- A wall cabinet hangs from a hook near its top. This part ties its lower end to the wall, so that it cannot be lifted off or swing out.
- Datum: the wall and the underside of the cabinet's bottom board.
- The board has a pilot for a 3.5 mm screw, driven from below, 22 mm from the wall.
- Its rear edge stands 2 mm from the wall and is 15 mm high. Above that, the gap widens to 7 mm.
- Below the board, 10 mm of height is hidden by the cabinet's sides.
- The wall has one plug for a 4.8 mm pan-head screw, head 4 mm high, drilled up to 3 mm too high or low.
- Load: 100 N upwards at the pilot.
- Needed: 10,000 a year, for a damp room.

The part has to join a vertical wall to a horizontal board, which an angle does without bending. I saw it 40 mm wide from 2 mm aluminium angle, 50.8 × 31.75 mm. The 2 mm leg fits the gap behind the board.

A screw head does not fit in that gap, so the wall screw sits 40 mm up the leg, where there is 7 mm of room for the 6 mm of leg and head. Its upright slot gives 3.35 mm each way, and the foot can be set right against the board. The foot has a 3.8 mm hole, 22 mm from the wall, for the lock screw.

An upward pull on the foot bends the leg, which is weakest across the slot. With the full 100 N, the stress is 100 × 21 / 23 mm³ = 91 MPa, about half the alloy's yield.

The part in OpenSCAD (millimetres):

```openscad
// Lock bracket. An angle: its leg goes up behind the back, its foot under the bottom.
//
// The wall is at y = 0, with +y toward the room; z = 0 is the foot's underside, 2 mm below the board's.

$fn = 96;

flat = 2; // thickness, which is the gap between the wall and the board
bracket_leg = 50.8;
bracket_foot = 31.75;
bracket_width = 40;
lock_set = 22; // from the wall to the lock screw
slot = 5.5;
slot_travel = 6;
bracket_slots = [[0, 40, 90]];
wood_clear = 3.8;

eps = 0.01;

module bracket() {
    translate([-bracket_width / 2, 0, 0])
        rotate([90, 0, 90])
            linear_extrude(bracket_width)
                polygon([
                    [0, 0],
                    [bracket_foot, 0],
                    [bracket_foot, flat],
                    [flat, flat],
                    [flat, bracket_leg],
                    [0, bracket_leg]
                ]);
}

module leg_slot(x, z, angle) {
    translate([x, flat + eps, z])
        rotate([90, 0, 0])
            linear_extrude(flat + 2 * eps)
                rotate(angle)
                    hull()
                        for (side = [-1, 1])
                            translate([side * slot_travel / 2, 0])
                                circle(d = slot);
}

module lock_hole() {
    translate([0, lock_set, -eps])
        cylinder(d = wood_clear, h = flat + 2 * eps);
}

difference() {
    bracket();

    for (s = bracket_slots)
        leg_slot(s[0], s[1], s[2]);

    lock_hole();
}
```
